Two legs of a motion platform hang side by side in a leaning pedestal, each on a cross shaft. Design the removable outer plate that holds the outer ends of both shafts. It goes on after the legs are in place.

- Datum: the line through both shaft axes, which are 310 mm apart, and the plane of the pedestal's three web faces.
- Webs: at 0 and ±165 mm sideways, each with M10 threads 105 and 186 mm below the axes and a 16 mm dowel midway, standing out 16 mm.
- Each shaft passes the web plane at 46.5 mm diameter and ends 39 mm beyond it. Its bearing, 72 mm outside and 23 wide, starts 9 mm beyond the plane and must float endways. A 68 mm thrust washer runs against the plate's inner side.
- A flat cover closes both bearings, with six M6 screws on 84 mm round each.
- The pedestal's foot meets the web plane 252 mm below the axes. It lies 28° off square to the plate, falling away outward, and must not be touched.
- Load at the motors' peak: 64 kN per bearing, anywhere from straight down the plate to 58° sideways, toward the other leg. A leg that tilts 23° inward also thrusts its shaft outward against the plate, with up to 50 kN.
- 36 a year.

The shafts end 39 mm beyond the webs, so a 40 mm plate lets a flat cover close over them. I saw it from 410 mm wide S355 bar, with the lower end bevelled at 28°.

Each bearing seat is 72 mm H7 and 32 mm deep, bored from outside. The remaining 8 mm, with a 48 mm opening for the shaft, carries the thrust washer on its inner face. The bearing stands 1 mm off the seat's floor, so it floats. At peak the seat sees 64,000 / (72 × 23) = 39 MPa.

Both legs together push at most 2 × 64 = 128 kN down the plate. On three 16 mm dowels that is 212 MPa in shear, before counting the grip of the six sunk M16 screws. It is worse when one leg pushes straight down and the other at 58°, for that also turns the plate: 98 kN down, 54 kN sideways and 12.6 kN m put 73 kN on an end dowel, or 363 MPa. Soft ISO 2338 dowels are too weak for that, so I chose hardened ones to ISO 8734, which bear about twice as much. At this diameter they start at 40 mm long. I ask the webs' designer to press 16 × 40 dowels 24 mm into holes 26 mm deep, so that they still stand out 16 mm. The lower edge stops 1.5 mm short of the foot, so the dowels alone set the height of the seats.

Legs that tilt inward thrust the plate off its webs, with up to 2 × 50 = 100 kN at the axes. It tips about its lower edge, 250 mm below them, and the three upper screws pull 100,000 × 250 × 145 / (145² + 64²) = 144 kN. Most of that falls on the outer two, up to 72 kN each. A class 12.9 M10 yields at 64 kN, so all six screws are M16 × 50, which yield at 173 kN. They sit in 17.5 mm holes with 26 mm counterbores 17 mm deep, and reach 27 mm into the webs. I ask the webs' designer for M16 threads there, 32 mm deep, in place of the M10.

The screw holes are drilled first. The plate is then held down through them, and both seats are bored in one set-up.

CAD program (build123d, mm):

```python
"""Outer cheek."""

from math import cos, radians, sin, tan
from typing import NamedTuple
from build123d import *

SIDES = (-1, 1)
LOWER_HALF = 155
LOWER_Z = 305
LEAN = 28  # the pedestal leans inward, into the plane of its two legs
PITCH = {6: 1, 8: 1.25, 10: 1.5, 12: 1.75, 16: 2, 20: 2.5}
CORE = {6: 5, 8: 6.8, 10: 8.5, 12: 10.2, 16: 14, 20: 17.5}
CLEARANCE = {6: 6.6, 8: 9, 10: 11, 12: 13.5, 16: 17.5, 20: 22}
COUNTERBORE = {8: 14.5, 10: 17.5, 12: 20, 16: 26}
DOWEL_D, DOWEL_OUT, DOWEL_TIGHT, DOWEL_PLAY, LEAD_IN = 16, 16, -0.02, 0.03, 1  # ISO 8734 m6, hardened, standing 16 out of the webs; both pieces are reamed through one jig
UP, DOWN = (0, 0, 1), (0, 0, -1)
ON_BASE = (Align.CENTER, Align.CENTER, Align.MIN)


class Bore(NamedTuple):
    """A drilled hole. tap: its thread, or 0; sink: diameter and depth of its counterbore."""
    at: tuple
    along: tuple
    d: float
    depth: float
    through: bool = True
    tap: float = 0
    pitch: float = 0
    sink: tuple = (0, 0)
    reamed: bool = False


def clear(m, at, along, depth, sunk=False):
    return Bore(at, along, CLEARANCE[m], depth, sink=(COUNTERBORE[m], m + 1) if sunk else (0, 0))


def thread(m, at, along, depth, through=False):
    return Bore(at, along, CORE[m], depth, through, m, PITCH[m])


def dowel(at, along, play=DOWEL_TIGHT, through=0):
    """A dowel is tight in one piece and has play in the other. through: the thickness of a piece that the hole passes."""
    return Bore(at, along, DOWEL_D + play, through or DOWEL_OUT + 2, bool(through), reamed=True)


def run_out(bore):
    """How far the tapping drill goes on under a blind thread."""
    return 3 * bore.pitch * (not bore.through)


def drill(bores):
    """Cuts the holes out of the part that is being built."""
    for bore in bores:
        with Locations(Plane(bore.at, z_dir=bore.along)):
            for d, depth in ((bore.tap, bore.depth), (bore.d, bore.depth + run_out(bore)), bore.sink):
                if d:
                    Cylinder(d / 2, depth, align=ON_BASE, mode=Mode.SUBTRACT)


def rims(piece, d, where):
    """The round edges of diameter d whose centres lie where asked."""
    return [e for e in piece.edges().filter_by(GeomType.CIRCLE) if abs(2 * e.radius - d) < 0.01 and where(e.arc_center)]


def lead_in(piece, d, where):
    chamfer(rims(piece, d, where), LEAD_IN)


def polar(r, angle):
    return r * cos(radians(angle)), r * sin(radians(angle))


def circle(pcd, count, first=0):
    return [polar(pcd / 2, first + 360 * k / count) for k in range(count)]


class Section(NamedTuple):
    """Box section, or flat bar if it has no wall."""
    w: float
    h: float
    wall: float = 0
    r: float = 0


class Length(NamedTuple):
    """Stock along X from 0 to length. start, end: mitre and bevel of the cuts."""
    section: Section
    length: float
    start: tuple = (0, 0)
    end: tuple = (0, 0)


def sawn(stock):
    section, spare = stock.section, 3 * max(stock.section[:2])
    with BuildPart() as bar:
        with BuildSketch(Plane.YZ.offset(-spare)):
            if section.wall:
                RectangleRounded(section.w, section.h, section.r)
                RectangleRounded(section.w - 2 * section.wall, section.h - 2 * section.wall, section.r - section.wall, mode=Mode.SUBTRACT)
            else:
                Rectangle(section.w, section.h)
        extrude(amount=stock.length + 2 * spare)
        for x, (mitre, bevel), keep in ((0, stock.start, Keep.TOP), (stock.length, stock.end, Keep.BOTTOM)):
            split(bisect_by=Plane((x, 0, 0), z_dir=(1, -tan(radians(mitre)), -tan(radians(bevel)))), keep=keep)
    return bar.part


BEAM = Section(80, 80, 5, 8)
CORNER_T = 19.05
FOOT_T = 35
FOOT_Z = BEAM.h + CORNER_T
SWING_D = 72
SWING_SEAT = SWING_D + 0.015
SWING_DEPTH = 32
CHEEK_T, CHEEK_GAP, CHEEK_CHAMFER, CHEEK_OPENING = 40, 220, 28, 48
CHEEK_REACH = 55
SWING_PCD = 84
COVER_SCREWS = [(s * LOWER_HALF + x, y) for s in SIDES for x, y in circle(SWING_PCD, 6)]
PEDESTAL_W = 410
WEB_AT = (-165, 0, 165)
CHEEK_ROWS = (105, 186)  # screws of the outer cheek, below the swing axes
CHEEK_LIFT = 1.5  # the outer cheek hangs on its dowels, clear of the foot


def to_foot(u):
    """From the swing axes down the slope to the foot plate, at u outward of the joint centres."""
    return (LOWER_Z - FOOT_Z - FOOT_T + u * sin(radians(LEAN))) / cos(radians(LEAN))


def lower_cheek(side):
    """X runs down the slope from the top edge; +Z is the face that takes the cover."""
    return Length(Section(PEDESTAL_W, CHEEK_T), CHEEK_REACH + to_foot(side * (CHEEK_GAP + CHEEK_T) / 2) - CHEEK_LIFT * (side > 0), end=(0, side * LEAN))


CHEEK_DOWEL_HOLES = [dowel((CHEEK_REACH + sum(CHEEK_ROWS) / 2, y, -CHEEK_T / 2), UP, DOWEL_PLAY) for y in WEB_AT]
LOWER_SEATS = [(CHEEK_REACH, s * LOWER_HALF) for s in SIDES]
COVER_THREADS = [thread(6, (CHEEK_REACH + y, x, CHEEK_T / 2), DOWN, 14) for x, y in COVER_SCREWS]
CHEEK_BOLT_HOLES = [clear(16, (CHEEK_REACH + x, y, CHEEK_T / 2), DOWN, CHEEK_T, True) for x in CHEEK_ROWS for y in WEB_AT]  # M10 would yield under the legs' outward thrust
stock = lower_cheek(1)
bearings = LOWER_SEATS
bores = COVER_THREADS + CHEEK_BOLT_HOLES + CHEEK_DOWEL_HOLES
bevel = 0

blank = sawn(stock)
with BuildPart() as plate:
    add(blank)
    chamfer(plate.edges().filter_by(Axis.Z).group_by(Axis.X)[0], CHEEK_CHAMFER)
    if bevel:
        chamfer(plate.faces().sort_by(Axis.Z)[0].edges().sort_by(Axis.X)[:-1], bevel)
    with Locations([(x, y, CHEEK_T / 2) for x, y in bearings]):
        CounterBoreHole(CHEEK_OPENING / 2, SWING_SEAT / 2, SWING_DEPTH)
    lead_in(plate, SWING_SEAT, lambda centre: centre.Z > 0)
    drill(bores)

result = plate.part
```
